An energy chain brings cables, hoses and a laser fiber to a machine's moving carriage. Its last link must be held inside the carriage's sheet housing.

Work from the centre of the chain's end flange. The flange is 3 mm thick and 40 mm high. It has two ears with 5.5 mm holes at 60 mm to either side, for M5 screws put in from the chain's side. Its opening is 95 mm wide and 37 mm high. The underside of the housing's roof, to which the part can be welded, is 35.5 mm above the centre.

The lines already have their plugs on, so they cannot be threaded through a closed hole. When the carriage reverses, the chain pushes and pulls with about 100 N along its length. One per machine, 120 a year.

Plugs that won't pass a hole call for a fork. The part is a flat 4.76 mm S235 plate, 136 mm wide, that hangs from the roof with its open side down. Lines are laid in from below, and then the chain is screwed on.

The gap between the prongs is 94 mm wide, nearly the chain's full opening. A web 20.5 mm high joins the prongs at the roof, where the plate is welded along its whole width. Each prong is 21 mm wide and has an M5 thread cut straight into the plate, so no nut has to be held inside the housing.

Each prong takes 50 N, 15 mm below the web: 0.75 N m, or 10 MPa. Laser cutting gives the whole outline. Then the gap's edges are rounded, and two holes are tapped.

The web reaches 3.5 mm into the chain's opening and each prong 0.5 mm, so a hose or the fiber that shifts would chafe on edges left as the laser cuts them. The gap's edges are therefore rounded to 0.5 mm on both faces.

The model, in build123d:

```python
"""Carriage anchor. The fork that a chain's end is screwed to; the lines are laid in from its open side.

Drawn upside down: the open side is up, and the bottom edge is the one welded to the roof.
The origin is the centre of the chain's flange, on the face that the flange lies against.
"""

import math
from itertools import product as cross
from build123d import *

UP = (0, 0, 1)
RIGHT = (1, 0, 0)
FRONT = (0, -1, 0)
REAR = (0, 1, 0)
CUT = Mode.SUBTRACT
THIN = 1.52
STRAP = 4.76
HOUSING_Z = (775, 1297)
X_CHAIN = (100, 40, 200)
CHAIN_EAR = 10
X_CHAIN_Z = 860
CHAIN_TOP = X_CHAIN_Z + 2 * X_CHAIN[2]
GAP_ROUND = 0.5  # on the gap's edges, which hoses and the fiber can rub on


def pair(gap):
    return (-gap / 2, gap / 2)


def grid(xs, ys, zs):
    """All points that the given values or lists of values make."""
    return list(cross(*[v if isinstance(v, (list, tuple)) else [v] for v in (xs, ys, zs)]))


def rods(points, way, d, length, mode=Mode.ADD):
    """Cylinders that start at the points and run along way."""
    with Locations(*[Plane(point, z_dir=way) for point in points]):
        Cylinder(d / 2, length, align=(Align.CENTER, Align.CENTER, Align.MIN), mode=mode)


def corner(before, at, after, radius):
    """Start, middle and end of the arc that rounds a corner."""
    a, b = (before - at).normalized(), (after - at).normalized()
    half = math.acos(a.dot(b)) / 2
    return at + a * (radius / math.tan(half)), at + (a + b).normalized() * (radius / math.sin(half) - radius), at + b * (radius / math.tan(half))


def outline(points):
    """A sketch through corners (u, v) or (u, v, radius)."""
    spots = [Vector(p[0], p[1]) for p in points]
    turns = [corner(spots[k - 1], spots[k], spots[(k + 1) % len(spots)], p[2]) if len(p) > 2 else (spots[k],) for k, p in enumerate(points)]
    edges = []
    for turn, following in zip(turns, turns[1:] + turns[:1]):
        if len(turn) == 3:
            edges.append(Edge.make_three_point_arc(*turn))
        if (following[0] - turn[-1]).length > 1e-6:
            edges.append(Edge.make_line(turn[-1], following[0]))
    return Face(Wire(edges))


def rectangle(us, vs, radius=0):
    return [(u, v, radius) if radius else (u, v) for u, v in ((us[0], vs[0]), (us[1], vs[0]), (us[1], vs[1]), (us[0], vs[1]))]


def prism(axis, span, *outlines, mode=Mode.ADD):
    """Extrudes outlines over a span of an axis. Their corners are (y, z) for x, (x, z) for y and (x, y) for z."""
    plane, way = {"x": (Plane.YZ, RIGHT), "y": (Plane.XZ, REAR), "z": (Plane.XY, UP)}[axis]
    extrude([Pos(Vector(way) * min(span)) * (plane * outline(points)) for points in outlines], amount=max(span) - min(span), dir=way, mode=mode)


chain = X_CHAIN
foot = HOUSING_Z[1] - THIN - CHAIN_TOP - X_CHAIN[1] / 2

width, height, _ = chain
with BuildPart() as plate:
    prism("y", (-STRAP, 0), rectangle(pair(width + 4 * CHAIN_EAR - 4), (-height / 2 - foot, height / 2 + 6), 2))
    prism("y", (-STRAP, 0), rectangle(pair(width - 6), (5 - height / 2, height), 3), mode=CUT)
    rods(grid(pair(width + 2 * CHAIN_EAR), 0, 0), FRONT, 5, STRAP, CUT)
    # The gap's edges on both faces; those that run through the plate have their middle at half its thickness
    middles = [(edge, edge.center()) for edge in plate.edges()]
    fillet([edge for edge, at in middles if abs(at.X) < width / 2 and at.Z > -height / 2 and abs(at.Y + STRAP / 2) > 1], GAP_ROUND)

result = plate.part
```
